Each driven wheel of a waiter robot hangs on a 4 mm steel plate that slides on two upright 12 mm posts, and this part guides the plate on one post. Heights are from the plate's underside. The plate has a 24.2 mm hole for the part, and a coil spring of 26 mm inside diameter stands on the plate round it. Two flanged bushes, 18 mm outside with 9 mm of body and a flange 24 x 3 mm, run on the post. The upper flange meets a rubber stop at +23 mm; the lower one meets another at −31 mm after a drop of 8 mm. With the whole loaded robot on one wheel, each part takes 280 N along the post and 4.2 N m of tilt. Dry indoor use; 480 a year.

The stops fix the length. With 3 mm flanges and 8 mm of drop, the bush seats lie 20 mm above and below the plate's underside, so the part is 40 mm long. The bushes' middles are then 34 mm apart, and 4.2 N m presses each with 124 N, under 1 MPa on a 12 x 12 mm bearing.

It is turned from mild steel because it is welded into a steel plate. The upper half is 24 mm across, to enter the hole and stay inside the spring. The lower half is 28 mm: its shoulder sets the height for welding and takes the push of the lower stop. At the upper stop the weld carries the 280 N, which is little for a seam of 88 mm round the lower half.

The 18 mm bore runs straight through, with a lead-in at both ends for the bushes. It is reamed after welding, since the heat pulls it out of round.

The model, in CadQuery:

```python
"""Sleeve. Its lower end is at z = 0, and the plate's underside at z = 20. SLIDE_Z (plate's underside) and SLEEVE_Z (lower end) are heights above the floor."""

import cadquery as cq

LEAD_IN = 0.5
SLIDE_Z = 129
SLEEVE_Z, SLEEVE_L, SLEEVE_D, SLEEVE_COLLAR = SLIDE_Z - 20, 40, 24, 28
BUSH_D = 18

step = SLIDE_Z - SLEEVE_Z
sleeve = (
    cq.Workplane("XY")
    .circle(SLEEVE_COLLAR / 2)
    .extrude(step)
    .faces(">Z")
    .workplane()
    .circle(SLEEVE_D / 2)
    .extrude(SLEEVE_L - step)
    .faces(">Z")
    .workplane()
    .hole(BUSH_D)
    .faces("<Z or >Z")
    .edges()
    .chamfer(LEAD_IN)
)

result = sleeve
```
